- This fitting feeds air into the bellows over a finger knuckle, at the end nearest the hand.
- Datum: the bellows-side face of the 2 mm upright that the bellows' neck passes through.
- Behind the face, the neck has an 8.2 mm bore and is 4.3 mm long. A ferrule from 2.1 to 4.1 mm behind the face closes on it to 8.8 mm, pressing its 0.45 mm wall to about 0.25.
- The hose, 6 x 3 mm soft silicone, is pushed on after the ferrule is closed, and must come off again for repair.
- Inside, the bellows' roots clear 9.4 mm. Its folds sag and need support near the end.
- Another fitting reaches 12 mm in from the far end, 31 mm away. The axis lies 21 mm above the joint. The two must meet when the finger is bent about 17 degrees back, and stop it against 8 N. Air must still pass.
- Supply -60 to 150 kPa; 15,000 a year.

Three jobs lie in a row along one axis: stop, seal and hose tail. I mould it in nylon, because the barb's wall is thin and gets pushed and pulled. Core pins from both ends form the air way.

The nose is 12 mm long. With its partner it leaves 31 - 24 = 7 mm, which closes at about 17 degrees back at the tips' upper edges, 23 mm above the joint. It tapers from 8.5 to 6 mm, clear of the roots, and its tip is rounded to 1.3 mm because the folds bear on it. A notch across the tip lets air out when the noses meet.

An 8.5 mm bead stretches the neck. Behind it the 8.3 mm spigot leaves 0.25 mm under the ferrule for the crimped wall.

The barb starts 4.5 mm behind the face, clear of neck and ferrule, so the hose has no part in that seal. Its 4.2 mm crest grips the 3 mm bore, and its 2.8 mm tip enters freely.

The part in CadQuery (millimetres):

```python
"""Long root nose."""

import math
import cadquery as cq

SPIGOT_D = 8.3
BEAD_D = 8.5
BEAD_L = 1.6
SPIGOT_FROM = 2
SPIGOT_END = 4.5
NOSE_L, NOSE_D, NOSE_R, NOSE_BORE, NOSE_NOTCH = 12, 6, 1.3, 2.6, (1.2, 1)
FEED_BARB = dict(stem=3.2, crest=4.2, tip=2.8, bore=1.8, length=5.5)
PIN_DRAFT = 0.6


def nose_pin(past=1):
    """A nose's bore, and the notch that lets air out when two noses butt; it opens sideways, away from the folds that bear on the tip."""
    floor, top = NOSE_L - NOSE_NOTCH[1], NOSE_L + 1
    half_top = NOSE_NOTCH[0] / 2
    half_floor = half_top - (top - floor) * math.tan(math.radians(3))
    notch = (
        cq.Workplane("ZY")
        .polyline([(-half_floor, floor), (half_floor, floor), (half_top, top), (-half_top, top)])
        .close()
        .extrude(BEAD_D / 2, both=True)
    )
    return notch.union(air_way(NOSE_BORE, NOSE_L + past, 1))


def make_root_nose():
    """The first neck seals on its spigot. Its barb stands clear behind neck and ferrule, and takes the feed hose after the crimp."""
    nose = (
        cq.Workplane("XY")
        .polyline([
            (0, NOSE_L),
            (NOSE_D / 2, NOSE_L),
            (BEAD_D / 2, 0),
            (BEAD_D / 2, -BEAD_L),
            (SPIGOT_D / 2, -SPIGOT_FROM),
            (SPIGOT_D / 2, -SPIGOT_END),
            (0, -SPIGOT_END),
        ])
        .close()
        .revolve(360, (0, 0, 0), (0, 1, 0))
        .faces(">Y").edges().fillet(NOSE_R)
    )
    tail = barb(**FEED_BARB).rotate((0, 0, 0), (0, 0, 1), 180).translate((0, -SPIGOT_END, 0))
    feed = air_way(FEED_BARB["bore"], SPIGOT_END + FEED_BARB["length"] + 1, -1)
    return nose.union(tail).cut(nose_pin()).cut(feed)


def barb(stem, crest, tip, bore, length):
    """Along +y, with a lead-in that is smaller than the hose's bore."""
    return (
        cq.Workplane("XY")
        .polyline([
            (0, -0.1),
            (stem / 2, -0.1),
            (stem / 2, length - 3),
            (crest / 2, length - 3),
            (tip / 2 + 0.25, length - 0.5),
            (tip / 2, length),
            (0, length),
        ])
        .close()
        .revolve(360, (0, 0, 0), (0, 1, 0))
    )


def air_way(d, length, way):
    """A passage that widens toward its mouth."""
    mouth = d / 2 + length * math.tan(math.radians(PIN_DRAFT))
    return cq.Workplane(obj=cq.Solid.makeCone(d / 2, mouth, length, cq.Vector(0, 0, 0), cq.Vector(0, way, 0)))


result = make_root_nose()
```
